- Task: the hinge pin between a chair's leg rest and its armrest, staying in place for life.
- Stack, from the inboard face of a washer (0 mm): washer to 1.6; plastic cap to 35.6, with the leg rest's 22 mm steel tube inside it from 7.6 to 29.6; armrest from 36.1 to 89.1, with a 20 mm steel rail in it centred at 62.6.
- These holes are 8.4 mm. Inside the cap, a spacer with an 8.2 mm bore fills 29.6 to 35.6 mm. The washer is steel, 16 mm outside.
- The joint turns through about 35 degrees as the chair reclines, and about 125 degrees in all when it also folds flat. It must stay free.
- Load: 650 N across the pin. It comes in at the rail and is held by the leg rest's tube.
- The outboard end shows, next to the user's hand.
- Outdoors.
- 200,000 a year; two per chair.

The pin stands out like a cantilever: from the tube's face at 29.6 mm to the rail's middle at 62.6 mm is 33 mm. 650 N there makes 21 N m, which is 427 MPa in a solid 8 mm shank. Ordinary rivet steel yields at 300 to 340 MPa and would bend, so I use cold-drawn 23MnB4, at about 500 MPa. The margin is modest and wants a test.

It is cold headed in one piece, with an 89.1 mm grip. The low, rounded head is 14.7 mm across and 2.4 mm high, and goes on the outboard side, where hands are.

The inboard end is hollow, with a 5.6 mm bore, and is rolled over to 12 mm on the steel washer. A thin tail rolls at low force, so the stack is not clamped and the hinge stays free. The hollow runs only 2 mm into the grip, so the shank is solid where it bends. Zinc plating protects it.

The part in CadQuery (millimetres):

```python
"""Nose rivet. Its origin is under the head, at 89.1 mm in the brief's stack, and Z points outboard."""

import cadquery as cq

PIVOT = 8
LONG_RIVETS = {"Stay rivet": (PIVOT, 36.3), "Nose rivet": (PIVOT, 89.1)}  # these two stand out as cantilevers, and are headed to length


def make_rivet(d, grip):
    """A semi-tubular rivet from the top of its head down, with its hollow tail rolled over."""
    head, high, hollow, roll = 0.92 * d, 0.3 * d, 0.35 * d, 0.75 * d
    return (
        cq.Workplane("XZ")
        .moveTo(0, high)
        .threePointArc((head / 2, 0.82 * high), (head, high / 4))
        .lineTo(head, 0)
        .lineTo(d / 2, 0)
        .lineTo(d / 2, -grip)
        .lineTo(roll, -grip)
        .threePointArc(((roll + hollow) / 2, -grip - (roll - hollow) / 2), (hollow, -grip))
        .lineTo(hollow, 0.1 * d - grip)
        .lineTo(0, 0.25 * d - grip)
        .close()
        .revolve(360, (0, 0, 0), (0, 1, 0))
    )


result = make_rivet(*LONG_RIVETS["Nose rivet"])
```
